Where the hollow spindle of a rotary table leaves the head at the rear, a lip seal keeps oil in and coolant out. It needs a running surface, fixed to the spindle.

Take the spindle's rear end face as z = 0, z outward. The spindle is 54 mm across there. It has a 38 mm recess, 2.5 mm deep, a 35 mm bore beyond it, and eight M4 threads on a 45 mm circle. The seal, 55 × 72 × 8 mm, lies at z 6 to 14 with its lip at about z 8. It is already in place when your part is pushed in from behind.

Bar of 30 mm must pass through the middle. The spindle turns at up to 42 rpm, and no cutting load reaches this end. We build 300 tables a year, with one of these in each.

A seal lip wants a hard, smooth and concentric track. The sleeve is turned from pre-hardened 42CrMo4 bar, and its 55 mm land is induction hardened at z 5 to 9, where the lip runs, then plunge ground.

The front edge tapers from 53 to 55 mm over 2.5 mm, which opens the lip gently as the sleeve is pushed through. A spigot of 37.97 mm centres it in the spindle. It is 2 mm long in a 2.5 mm recess, so the flat faces meet first. Bare, these faces would let oil out through the screw holes, past the seal, and coolant in, so they are coated with liquid gasket when the sleeve is fitted. The coat has to be unbroken in the 1.75 mm between the screw holes and the front edge, which both leaks would cross, and it stays off the taper, so that none smears the lip. The body ends at z 14, level with the seal's outer side.

The 35 mm bore continues the spindle's and leaves 2.5 mm round the bar. Eight M4 screws sit in 7.5 mm counterbores, with 1.25 mm of wall on either side. These are 5 mm deep and end where the hardened band begins. Four M4 threads lie between them, to pull the sleeve off the gasket.

The part in OpenSCAD (millimetres):

```openscad
// Seal sleeve. z points outward as in the brief, but the spindle's rear end face is at z = 66 here.

$fn = 96;
eps = 0.01;

EDGE = 0.5;
PLAY = 0.03;

COVER_FACE = 80;
SLEEVE_START = 64;
FLANGE_START = 66;    // this flat face is coated with liquid gasket when the sleeve is fitted

SPIGOT_D = 38 - PLAY;
FLANGE_D = 55;
BORE_D = 35;

// Chamfer at the front of the flange, next to the spindle: length along the axis, diameter at its end
FLANGE_CHAMFER = [2.5, 53];

HOLE_CIRCLE_R = 22.5;

SLEEVE_HOLE_D = 4.5;
SLEEVE_HOLE_DEPTH = COVER_FACE - FLANGE_START;
SLEEVE_HOLE_SINK = [7.5, 5];    // diameter, depth

TAP_D = 4;
TAP_DEPTH = 6;
TAP_PITCH = 0.7;
TAP_DRILL = 3.3;


module polar(r, angles) {
    for (a = angles)
        rotate([0, 0, a])
            translate([r, 0, 0])
                children();
}

// Hole going down from z = 0, open at the top
module drill(d, depth) {
    translate([0, 0, -depth])
        cylinder(d = d, h = depth + eps);
}

module sleeve_hole() {
    drill(SLEEVE_HOLE_D, SLEEVE_HOLE_DEPTH + eps);
    drill(SLEEVE_HOLE_SINK[0], SLEEVE_HOLE_SINK[1]);
}

module sleeve_tap() {
    drill(TAP_D, TAP_DEPTH);
    drill(TAP_DRILL, TAP_DEPTH + 2 * TAP_PITCH);
}

module sleeve_body() {
    rotate_extrude()
        polygon([
            // outside
            [SPIGOT_D / 2 - EDGE, SLEEVE_START],
            [SPIGOT_D / 2, SLEEVE_START + EDGE],
            [SPIGOT_D / 2, FLANGE_START],
            [FLANGE_CHAMFER[1] / 2, FLANGE_START],
            [FLANGE_D / 2, FLANGE_START + FLANGE_CHAMFER[0]],
            [FLANGE_D / 2, COVER_FACE - EDGE],
            [FLANGE_D / 2 - EDGE, COVER_FACE],
            // bore
            [BORE_D / 2 + EDGE, COVER_FACE],
            [BORE_D / 2, COVER_FACE - EDGE],
            [BORE_D / 2, SLEEVE_START + EDGE],
            [BORE_D / 2 + EDGE, SLEEVE_START]
        ]);
}

difference() {
    sleeve_body();
    translate([0, 0, COVER_FACE]) {
        polar(HOLE_CIRCLE_R, [0 : 45 : 315]) sleeve_hole();
        polar(HOLE_CIRCLE_R, [22.5 : 90 : 292.5]) sleeve_tap();
    }
}
```
